- Closes a well with three AA cells under a toy. It opens only with a screwdriver, and the screw must stay with the door.
- Datum: the well's centre on the outer face; x across the cells, y along them, z inward.
- Recess in the housing, 1.65 mm deep: 48 x 60.3 mm, with a lug 24.5 mm wide reaching y = -35.15 and a narrower one reaching y = 37.85.
- At the first lug a window, 21.6 mm wide, opens behind a ledge. The ledge's edge is at y = -35.1 and its inner face at z = 2.
- At y = 34.2 an M2.5 thread starts at z = 7, behind a cup 7.2 mm wide and 3.3 deep.
- Screw supplied: M2.5 x 8, head 4.4 x 1.9 mm, with a 1.8 mm waist for 4.6 mm below the head.
- The cells weigh 69 g and come within 2 mm of the outer face; their springs push along y.
- 100,000 a year.

The cells' springs push along the well, so the door carries only the cells' weight and knocks. A 1.6 mm ABS plate fits the recess with 0.25 mm all round, 0.3 mm at the hook's end, and leaves the cells free.

- One end hooks in, so a single screw is enough. The hook is 20.8 mm wide and 1.2 thick, and reaches 1.6 mm over the ledge.
- A boss 6.7 mm across reaches into the cup and sinks the screw's head just below the surface.
- The screw's hole is 2.1 mm: wider than the 1.8 mm waist and narrower than the 2.5 mm thread. The thread is turned through once at assembly; after that the screw spins freely but cannot fall out.
- Two notches, 8 mm wide, near the screw end let a fingernail in under a lip to lift the door.

Injection moulding forms it all in one piece, and the gate can sit on the hook, out of sight. Under the hook only the mould's outer half can form the door's edge. If the edge stood even 0.05 mm further out at the outer face than at the hook, it would catch that half as the mould opens. So there it leans the other way from the plate's other edges, from y = -34.85 at the outer face to y = -34.9 at the hook; 0.2 mm to the ledge remains. The lean runs on for 1.6 mm past either side of the hook, up to z = 1.2, so the outer half must form the edge there too.

The model, in build123d:

```python
"""Battery door."""

from math import radians, tan
from build123d import *

SIDES = (-1, 1)
WALL = 2
DRAFT = 0.7  # where no other angle is given; this door always gives one
SMALL_SCREW = (2.3, 8, 1.8, 2.6, 4.8)
DOOR_SCREW = (2.5, 8, 1.8, 4.6, 2.1)
CELL_PITCH = 14.7
WELL_HALF = 28.2
DOOR_T = 1.6
DOOR_LAP = 1.7
DOOR_SCREW_Y = 34.2
DOOR_EAR_Y = -34.9
DOOR_HOOK = 1.8
DOOR_SEAT = 2
DOOR_CUP = 3.3
NAIL_NOTCH = (10.5, 8, 1.4)


def faired(points):
    """Bezier poles, three to a span, of a smooth closed curve through the points."""
    points, poles = [Vector(p) for p in points], []
    ways = [((p - a).normalized() * (b - p).length + (b - p).normalized() * (p - a).length).normalized() for a, p, b in zip(points[-1:] + points[:-1], points, points[1:] + points[:1])]
    for a, u, b, v in zip(points, ways, points[1:] + points[:1], ways[1:] + ways[:1]):
        reach = (b - a).length / 3 * (1 + (1 - u.dot(v)) / 6)
        poles += [a, a + u * reach, b - v * reach]
    return [(p.X, p.Y) for p in poles]


def skin(rings):
    """A solid with flat ends whose side is a band of Bezier patches. rings: the poles of a closed curve and their height, for each row of the band."""
    spans = [[[(*poles[(k + i) % len(poles)], z) for i in range(4)] for poles, z in rings] for k in range(0, len(rings[0][0]), 3)]
    ends = [Face(Wire([Edge.make_bezier(*span[row]) for span in spans])) for row in (0, -1)]
    return Solid(Shell([Face.make_bezier_surface(span) for span in spans] + ends))


def inset(points, by):
    """The closed outline moved inward."""
    turn = 1 if sum(a[0] * b[1] - a[1] * b[0] for a, b in zip(points, points[1:] + points[:1])) > 0 else -1
    moved = []
    for a, p, b in zip(points[-1:] + points[:-1], points, points[1:] + points[:1]):
        u, v = (Vector(p) - Vector(a)).normalized(), (Vector(b) - Vector(p)).normalized()
        way = (u + v) * (turn * by / (1 + u.dot(v)))
        moved.append((p[0] - way.Y, p[1] + way.X))
    return moved


def hull(low, high):
    """The solid with flat faces between two like polygons."""
    sides = [[low[k - 1], low[k], high[k], high[k - 1]] for k in range(len(low))]
    return Solid(Shell([Face(Wire.make_polygon(corners)) for corners in (low, high, *sides)]))


def drafted(points, z0, z1, angle=DRAFT, smooth=False):
    """A prism that has the outline at z0 and narrows toward z1."""
    ends = (points, z0), (inset(points, abs(z1 - z0) * tan(radians(angle))), z1)
    if smooth:
        return skin([(faired(p), z) for p, z in ends])
    return hull(*([Vector(*q, z) for q in p] for p, z in ends))


def slab(x0, x1, y0, y1, z0, z1, angle=DRAFT):
    return drafted([(x0, y0), (x1, y0), (x1, y1), (x0, y1)], z0, z1, angle)


def rod(a, b, d, end_d=None):
    a, b = Vector(a), Vector(b)
    plane, length = Plane(a, z_dir=b - a), (b - a).length
    return Solid.make_cylinder(d / 2, length, plane) if end_d in (None, d) else Solid.make_cone(d / 2, end_d / 2, length, plane)


def door_plan(cells, out=0):
    x, y, ear = cells * CELL_PITCH / 2 + DOOR_LAP + out, WELL_HALF + DOOR_LAP + out, cells * 4 + out
    half = [(4 + out, DOOR_SCREW_Y + 3.4 + out), (5.5 + out, y), (x - 1.5, y), (x, y - 1.5), (x, 1.5 - y), (x - 1.5, -y), (ear + 2, -y), (ear, DOOR_EAR_Y - out)]
    return half + [(-u, v) for u, v in half[::-1]]


cells = 3
floor = WALL

half = cells * 4 - 1.6
with BuildPart() as part:
    add(drafted(door_plan(cells), 0, DOOR_T, 1))
    add(slab(-half, half, DOOR_EAR_Y, DOOR_EAR_Y + 1.3, 1, floor + 1.3, 0))
    add(slab(-half - 2, half + 2, DOOR_EAR_Y - 1, DOOR_EAR_Y + 0.05, 0, floor + 1.3, 1.36), mode=Mode.SUBTRACT)  # under the hook the edge leans outward by 0.05, to free the mould's outer half
    add(slab(-half, half, DOOR_EAR_Y - DOOR_HOOK, DOOR_EAR_Y + 1.3, floor + 0.1, floor + 1.3, 0))  # hook
    add(rod((0, DOOR_SCREW_Y, 1), (0, DOOR_SCREW_Y, DOOR_CUP), 6.7))
    with Locations(Location((0, DOOR_SCREW_Y), (180, 0, 0))):
        CounterBoreHole(DOOR_SCREW[4] / 2, SMALL_SCREW[4] / 2, DOOR_SEAT)  # narrower than the thread, which is turned through it once and then can't drop out
    x, wide, deep = NAIL_NOTCH
    for side in SIDES:  # notches for a fingernail, each under a lip
        for low, reach in ((0, deep), (DOOR_T - 0.7, deep + 0.7)):
            add(slab(side * x - wide / 2, side * x + wide / 2, WELL_HALF + DOOR_LAP - reach, WELL_HALF + DOOR_LAP + 0.1, low, DOOR_T, 0), mode=Mode.SUBTRACT)

result = part.part
```
